- Holds one crystallisation plate in a stack of shelves, so that it always lies in the same place.
- Plate: ANSI/SLAS 1-2004, 127.76 x 85.48 mm, up to 15 mm high, about 0.2 kg. It comes in along its length from +x, and is lowered.
- Datum: midway between two M6 tie rods, at y = ±56 mm, which clamp the stack.
- Spacers on the rods, 14 mm across and 19 mm high, bear on the shelf's top and underside; the lowest shelf stands on two posts instead, 20 mm across.
- The plate's rear edge belongs at x = −44, its middle line at y = 0. Placing error: up to 1 mm a side.
- Room: 110 mm in x, 150 mm in y.
- Dry lab air. 50 a year.

The plate is located by a shallow nest, 86.3 mm wide, which leaves 0.8 mm of play across it. The nest is 2 mm deep. Its upper 1 mm flares at 45°, so a plate that comes down 1 mm off still slides in. At the rear it ends in a wall at x = −44; at the front it runs out of the shelf. So nothing draws a plate backward: one that is set down 1 mm too far forward stays there, with its rear edge at x = −43, and misses its place by that 1 mm. A front wall would have to stand beyond the plate's front edge, at x = 83.76, and make the shelf over 131 mm long, where there is room for 110. So loading ends with a push toward −x, until the plate meets the rear wall. For this the plate is set down 1 mm forward of its place, with its rear edge aimed at x = −43. Aimed at −44, it could come down 1 mm too far back, on the rear wall's flare, where the push would only hold it up. With the placing error the rear edge lies between −44 and −42, so the push is up to 2 mm long. It is made by hand, or with a sprung finger of about 2 N: at a friction of 0.4 the plate's 0.2 kg resist with 0.8 N.

The shelf is shorter than the plate, 96 mm overall, and is cut back to x = 14 on one side. The plate's middle is at x = 20, y = 0, still over metal, so it doesn't tip.

With the 1 mm flare the nest ends 44.2 mm from the middle, and the spacers begin at 49 mm, so they stand on flat metal. Under the nest 6 mm is left of 8 mm of 6061. The outline is laser cut, the nest milled, and the shelf tumbled.

The model, in CadQuery:

```python
"""Hotel shelf. A plate comes in from +x, drops into the nest, and is pushed against its back wall."""

import cadquery as cq

CLEARANCE = {2.5: 2.9, 3: 3.4, 4: 4.5, 5: 5.5, 6: 6.6, 8: 9, 10: 11, 12: 13.5}
HOTEL_POST_Y = 56
HOTEL_SHELF_T = 8
NEST_W, NEST_BACK, NEST_DEPTH, NEST_LEAD_IN = 86.3, -44, 2, 1  # for an ANSI/SLAS 1-2004 plate, 127.76 x 85.48

HOTEL_COLUMNS = [(0, -HOTEL_POST_Y), (0, HOTEL_POST_Y)]

nest, edge = cq.Sketch().rect(120, NEST_W).vertices().fillet(3), HOTEL_SHELF_T - NEST_LEAD_IN
pocket = (
    cq.Workplane("XY", origin=(NEST_BACK + 60, 0, HOTEL_SHELF_T - NEST_DEPTH))
    .placeSketch(nest)
    .extrude(NEST_DEPTH - NEST_LEAD_IN)
)
lead_in = (
    cq.Workplane("XY", origin=(NEST_BACK + 60, 0, edge))
    .placeSketch(nest)
    .extrude(NEST_LEAD_IN, taper=-45)
)

shelf = (
    cq.Workplane("XY")
    .polyline([(-48, -68), (14, -68), (14, -4), (48, -4), (48, 68), (-48, 68)])
    .close()
    .extrude(HOTEL_SHELF_T)
    .edges("|Z")
    .fillet(3)
    .faces(">Z")
    .workplane(origin=(0, 0, 0))
    .pushPoints(HOTEL_COLUMNS)
    .hole(CLEARANCE[6])
    .cut(pocket)
    .cut(lead_in)
)

result = shelf
```
